Cover a small gear mesh that runs a few millimetres from the wearer's wrist. Skin and cuffs will brush against the cover, and it gets sweaty.

Datum: the pinion's axis, on the face of the plate you mount to; heights run toward the wrist. The pinion is 24 over the tips and fills 0.5 to 5.5. Its end screw, on an 8 mm washer, reaches 7.7. The wheel's axis is 34.8 away: 48.8 over the tips, teeth at 1 to 5, then a boss 33 across from 5 to 8. At 8 a frame swings past on the wheel's axis.

On the side away from the wheel a sleeve's edge lies 15.2 from the pinion. The plate offers two M2 threads, 20 to each side of the pinion, square to the line of centres, and is 46 wide there. Only brushing loads. Two a year.

There are 8 mm between plate and moving frame, with gears in most of it, so the cover has to be thin and closely shaped. I print it in PA12 from powder: no tooling, thin walls, and a material that stands sweat and gives a little when knocked.

It is 7.5 high, 0.5 short of the frame. The roof is 1.5 thick, which leaves 0.5 over the pinion. Round the tips of both gears there is 0.8 of air. The end screw stands higher than the roof's inside, so a 9.6 mm hole lets it and its washer through. Its rounded head ends 0.2 above the cover's top, bare to skin and cuffs. The wheel swings only 45 degrees, so the screw turns 45 x 59/28 = 95 degrees, too little to wind in a thread or a hair.

Toward the wheel the cover stops 20.5 from the wheel's axis. That shuts in the nip and stays 4 mm off the boss. The other way it ends 14.3 from the pinion, just under the sleeve. Two ears take the M2 screws, with 4 mm of material under the heads, which are sunk below the top so that no cuff catches on them.

The part in CadQuery (millimetres):

```python
"""Wrist guard. Lies between the deviation mesh and the wearer's wrist.

The origin is on the pinion's axis, 7.5 below the face of the plate that the guard stands on; z runs toward the wrist, and the wheel lies toward -x.
"""

import cadquery as cq


class Gear:
    def __init__(self, module, teeth):
        self.module = module
        self.teeth = teeth

    @property
    def pitch(self):
        return self.module * self.teeth / 2

    @property
    def tip(self):
        return self.pitch + self.module


CLEARANCE = 2.4  # M2
COUNTERBORE = 4.3
END_WASHER = 8
WRIST_WHEEL, WRIST_PINION = Gear(0.8, 59), Gear(0.8, 28)  # deviation
WRIST_MESH = WRIST_WHEEL.pitch + WRIST_PINION.pitch
SEAT_TOP = 7.5
SEAT_RIM = 23
WRIST_HALF = 14
GUARD_GAP, GUARD_WALL, GUARD_TOP, GUARD_EAR, GUARD_EDGE = 0.8, 1.5, 15, 4, 20.5
GUARD_SCREWS = [(0, y) for y in (-20, 20)]
SCREW_SEAT = SEAT_TOP + 4


def about_x(half):
    return [(x, -y, radius) for x, y, radius in half] + half[::-1]


room, floor, edge = WRIST_PINION.tip + GUARD_GAP, GUARD_TOP - GUARD_WALL, GUARD_EDGE - WRIST_MESH
half = [(edge, WRIST_HALF + 2, 2), (-7, SEAT_RIM, 3), (GUARD_EAR, SEAT_RIM, 2), (GUARD_EAR, room + GUARD_WALL, 1), (room + GUARD_WALL, room + GUARD_WALL, 8)]
corners = about_x(half)

guard = (
    cq.Workplane("XY", origin=(0, 0, SEAT_TOP))
    .polyline([(x, y) for x, y, _ in corners])
    .close()
    .extrude(GUARD_TOP - SEAT_TOP)
)
for x, y, radius in corners:
    middle = (x, y, (SEAT_TOP + GUARD_TOP) / 2)
    guard = guard.edges("|Z").edges(cq.selectors.NearestToPointSelector(middle)).fillet(radius)

# room for the pinion and the wheel
guard = guard.cut(cq.Workplane("XY").circle(room).extrude(floor))
guard = guard.cut(
    cq.Workplane("XY").center(-WRIST_MESH, 0).circle(WRIST_WHEEL.tip + GUARD_GAP).extrude(floor)
)

# opening for the end washer, and the screws
guard = (
    guard.faces(">Z")
    .workplane(origin=(0, 0, GUARD_TOP))
    .pushPoints([(0, 0)])
    .hole(END_WASHER + 2 * GUARD_GAP)
)
guard = (
    guard.faces(">Z")
    .workplane(origin=(0, 0, GUARD_TOP))
    .pushPoints(GUARD_SCREWS)
    .cboreHole(CLEARANCE, COUNTERBORE, GUARD_TOP - SCREW_SEAT)
)

result = guard
```
